Three upright supports carry the closing mechanism of a withdrawable circuit breaker between two beams. This is the middle one, left of the closing cam. Places are (back, up) in mm from the cam shaft's axis.
- Beam faces: 42 below, 176 above. Their 6.6 mm holes are 27 and 51 back, 19 left of the support's cam-side face; screws come from outside.
- Main shaft (48, 135): already in place when the mechanism slides in from the front. Its half-bearing needs a 30 mm seat and presses forward with an estimated 5 kN in a fault.
- Trip shaft's 19 mm ball bearing: (-13.8, 138.6).
- 10 mm pins: (4, 105), (11.9, 44.4), (-22, 87).
- 4 mm spring posts: (26, 79), (24, 160), (-20, 52), (12, 152).
- M5 flag pivot: (46, 28).
- Button plate's tenons, 3 x 10: (-33.5, 82), (-33.5, 108).
- A 30 mm sleeve turns round the cam shaft.
- Indoor switchroom.
- 1,500 a year.

The support has to hold nine pivots and posts in line with its neighbours, and slip over a shaft that is already there. I laser-cut it from 4 mm S235 and bend a foot at each end, which needs no press tool at 1,500 a year. Bending scatters heights, so the bearing seat, pivots and threads are made afterwards, in one jig.

The main shaft's notch is 30 mm wide and open at the back, so the finished mechanism can be pushed on from the front. In a fault its edge carries 5000 / (30 x 4) = 42 MPa.

Both feet point away from the cam and leave the toggle's space free. Their 8.7 mm holes take clinch nuts, so no loose nut has to be held between the beams. The cam shaft's hole is 32 mm, 1 mm clear all round the turning sleeve. Two mortises, 3.2 x 10.2 mm, locate the button plate. Zinc plating is enough indoors.

The part in FreeCAD (millimetres):

```python
"""Middle frame. x = 0 is its face toward the cam, and its feet point to -x. y runs back and z up; the cam shaft's axis is at y = 0, z = 108."""

import FreeCAD as App
import Part
from FreeCAD import Vector
from math import cos, radians, sin


def polar(centre, radius, angle):
    return (centre[0] + radius * cos(radians(angle)), centre[1] + radius * sin(radians(angle)))


CLINCH_HOLE = 8.7
SHEET = 3
UPPER_WEB = 284
LOWER_WEB = 66
SHAFT = (48, 243)
FRAME_T, FRAME_FRONT, FOOT_L = 4, -38, 28
FOOT_SCREW_Y, FOOT_SCREW_X = (27, 51), 19
CAM_SHAFT = (0, 108)
HATCHET = (4, 213)
HATCHET_RIM = 38
HATCHET_TIP = 118
TRIP_SHAFT = polar(HATCHET, HATCHET_RIM, HATCHET_TIP)
BEARING_SEAT = 18.99
BUTTON_PLATE_Y, BUTTON_TENONS = -35, (190, 216)
PAWL_R = 46
HOLD_ANGLE = 75
HOLD_PAWL = polar(CAM_SHAFT, PAWL_R, HOLD_ANGLE)
SPRING_BAR = (-22, 195)
PROP_POST = (26, 187)
TRIP_POST = (24, 268)
HOLD_POST = (-20, 160)
READY_POST = (12, 260)
POST_D = 4
SPRING_FLAG = (46, 136)


def discs(diameter, *centres):
    return [Part.makeCylinder(diameter / 2, FRAME_T + 2, Vector(-1, y, z), Vector(1, 0, 0)) for y, z in centres]


def shaft_notch(radius, reach=30):
    y, z = SHAFT
    low, high = Vector(-1, y, z - radius), Vector(-1, y, z + radius)
    low_end, high_end = Vector(-1, y + reach, z - radius), Vector(-1, y + reach, z + radius)
    wire = Part.Wire([
        Part.LineSegment(low_end, low).toShape(),
        Part.Arc(low, Vector(-1, y - radius, z), high).toShape(),
        Part.LineSegment(high, high_end).toShape(),
        Part.LineSegment(high_end, low_end).toShape(),
    ])
    return Part.Face(wire).extrude(Vector(FRAME_T + 2, 0, 0))


def button_mortises():
    width, height = SHEET + 0.2, 10.2
    return [Part.makeBox(FRAME_T + 2, width, height, Vector(-1, BUTTON_PLATE_Y + SHEET / 2 - width / 2, z - height / 2))
            for z in BUTTON_TENONS]


def foot(face, inward):
    start, end = 16, 62
    inner, outer = FRAME_T, 2 * FRAME_T

    def at(x, depth):
        return Vector(x, start, face + inward * depth)

    def middle(radius):
        return at(outer - radius * cos(radians(45)), outer - radius * sin(radians(45)))

    wire = Part.Wire([
        Part.LineSegment(at(0, 12), at(0, outer)).toShape(),
        Part.Arc(at(0, outer), middle(outer), at(outer, 0)).toShape(),
        Part.LineSegment(at(outer, 0), at(FOOT_L, 0)).toShape(),
        Part.LineSegment(at(FOOT_L, 0), at(FOOT_L, FRAME_T)).toShape(),
        Part.LineSegment(at(FOOT_L, FRAME_T), at(outer, FRAME_T)).toShape(),
        Part.Arc(at(outer, FRAME_T), middle(inner), at(FRAME_T, outer)).toShape(),
        Part.LineSegment(at(FRAME_T, outer), at(FRAME_T, 12)).toShape(),
        Part.LineSegment(at(FRAME_T, 12), at(0, 12)).toShape(),
    ])
    solid = Part.Face(wire).extrude(Vector(0, end - start, 0))
    holes = [Part.makeCylinder(CLINCH_HOLE / 2, FRAME_T + 2, Vector(FOOT_SCREW_X, y, face - inward), Vector(0, 0, inward))
             for y in FOOT_SCREW_Y]
    return solid.cut(holes)


def footed(web, *feet):
    """An upright plate from x = 0 with feet for clinch nuts bent toward +x, each given as (its outer face, the way to the web)."""
    return web.multiFuse([foot(face, inward) for face, inward in feet]).removeSplitter()


web = Part.makeBox(FRAME_T, 62 - FRAME_FRONT, UPPER_WEB - LOWER_WEB - 20, Vector(0, FRAME_FRONT, LOWER_WEB + 10))
web = web.cut([
    shaft_notch(15),
    *discs(32, CAM_SHAFT),
    *discs(10, HATCHET, HOLD_PAWL, SPRING_BAR),
    *discs(BEARING_SEAT, TRIP_SHAFT),
    *discs(5, SPRING_FLAG),
    *discs(POST_D, PROP_POST, TRIP_POST, HOLD_POST, READY_POST),
    *button_mortises(),
])
piece = footed(web, (UPPER_WEB, -1), (LOWER_WEB, 1))

result = piece.mirror(Vector(0, 0, 0), Vector(1, 0, 0))
Part.show(result)
```
